Between two links of a robot arm there is a running gap of 0.6 mm, and workshop dust must be kept from the gear inside it. One link stands still and the other turns at up to 180°/s, back and forth, for two shifts a day. Both end in flat faces about 99 mm across outside; the openings in them, with their chamfers, reach to about 92 mm, and a 90 mm gear body passes through. The seal must add next to no friction and must bear small errors in the gap. Two such joints in each arm make 1,000 a year.

A rubber lip would need a groove and would drag. The dust is dry and the rim moves at only π × 0.094 × 0.5 = 0.15 m/s, so plain felt is enough.

The ring is cut flat from 0.8 mm sheet. In the 0.6 mm gap it is pressed by a quarter of its thickness, which keeps it touching when the gap varies a little.

It is 92 mm inside, so it clears the gear body by 1 mm all round, and 95.6 mm outside, so it stays well within the links' edges and out of sight. The band is only 1.8 mm wide, which keeps the rubbing area small. It is glued to the face of one link and wipes the other. A flat cut needs no tool, so a change of size costs nothing.

The part in CadQuery (millimetres):

```python
"""Felt ring 20. Stuck to a housing's mouth, it wipes the link that turns there; drawn at its free thickness."""

import cadquery as cq

FELT_T, FELT_WIDE = 0.8, 1.8  # the felt's thickness, and the width of its band; it seals the 0.6 gap between the links

gear = 90
bore = gear + 2
outside = gear + 2 + 2 * FELT_WIDE

result = cq.Workplane("XY").circle(outside / 2).circle(bore / 2).extrude(FELT_T)
```
